This pivot pin joins a tilting carrier to the right cheek of a panel lifter's hanger. One is needed per lifter, 300 a year.

Measured inward from the cheek's outer face:
- 0 to 11.5 mm: dry PTFE-lined bush, 25 mm bore, with its flange on the inner side; the bore is rounded there, and bears over the first 10 mm.
- Then a loose thrust ring, 6.9 mm thick, 25.2 mm bore.
- 19 to 39 mm: the carrier's gear plate, 20 mm thick, 20 mm bore. The pin must be fixed to it and turn with it.
- Beyond that: a slotted nut M20 x 1, 6 mm thick, locked with threadlocker.

Requirements:
- 0.6 mm end play at each side of the bush.
- Radial load up to 13.6 kN, swinging slowly through 98 degrees.
- Fitted by hand from outside the cheek, and held against turning while the nut is tightened.
- Outdoors, without grease.

The bush sees 13,600 / (25 x 10) = 54 MPa, which suits a dry lining if the journal is smooth. I grind it and nickel plate it against rust, to 24.97 mm over the nickel.

From the middle of that length to the gear plate is 14 mm, so the 20 mm seat bends under 190 N m, or 240 MPa. That decides for 42CrMo4 over plain steel.

The journal is 19.6 mm long: 11.5 of bush, 6.9 of ring and twice 0.6 of play. Its shoulder bears on the gear plate, and the nut pulls it tight. The seat is 19.97 mm, so the pin slips in by hand. A relief in the last 2 mm of the seat lies inside the plate, so the nut clamps the plate even if it is a little thin.

The 36 mm head has two flats, 32 mm apart, for a spanner. Seat, journal and thread are turned in one chucking.

The model, in build123d:

```python
"""Right pin."""

from build123d import *

SECTOR_T, SECTOR_OUTER = 20, 56
CHEEK_T, CHEEK_IN = 10, 65
CHEEK_OUT = CHEEK_IN + CHEEK_T
SHAFT_D, END_PLAY, RUN_PLAY = 25, 0.6, 0.03
PIN_SEAT, PIN_PLAY, PIN_HEAD, PIN_HEAD_T, PIN_FLATS = 20, 0.03, 36, 5, 32
PIN_RELIEF = (18.4, 2)
PIN_TIP = 8.5
PIN_RIGHT = (CHEEK_OUT + END_PLAY - SECTOR_OUTER, SECTOR_T)


def outline(corners, plane=Plane.XY):
    """A closed outline through corners (x, y) or (x, y, radius)."""
    with BuildSketch(plane) as sketch:
        with BuildLine():
            FilletPolyline(*[c[:2] for c in corners], radius=[c[2] if len(c) > 2 else 0 for c in corners], close=True)
        make_face()
    return sketch.sketch


def half_section(corners):
    """Corners (radius, z), to be revolved about Z."""
    return outline(corners, Plane.XZ)


def pin_profile(journal, plate):
    """From the tip to the head, whose underside is z = 0."""
    run, fit, crest, root, face = (SHAFT_D - RUN_PLAY) / 2, (PIN_SEAT - PIN_PLAY) / 2, PIN_SEAT / 2, PIN_RELIEF[0] / 2, journal + plate
    return [(crest - 0.8, face + PIN_TIP), (crest, face + PIN_TIP - 0.8), (crest, face), (root, face), (root, face - PIN_RELIEF[1]), (fit, face - PIN_RELIEF[1]), (fit, journal),
            (run - 0.4, journal), (run, journal - 0.4), (run, 0), (PIN_HEAD / 2, 0), (PIN_HEAD / 2, 1 - PIN_HEAD_T), (PIN_HEAD / 2 - 1, -PIN_HEAD_T)]


def make_pivot_pin(journal, plate):
    """It slips into its plate, and a nut draws its shoulder tight; a spanner holds the head."""
    with BuildPart() as pin:
        revolve(half_section([(0, journal + plate + PIN_TIP), *pin_profile(journal, plate), (0, -PIN_HEAD_T)]), Axis.Z)
        for side in (-1, 1):
            split(bisect_by=Plane((side * PIN_FLATS / 2, 0, 0), z_dir=(-side, 0, 0)))
    return pin.part


result = make_pivot_pin(*PIN_RIGHT)
```
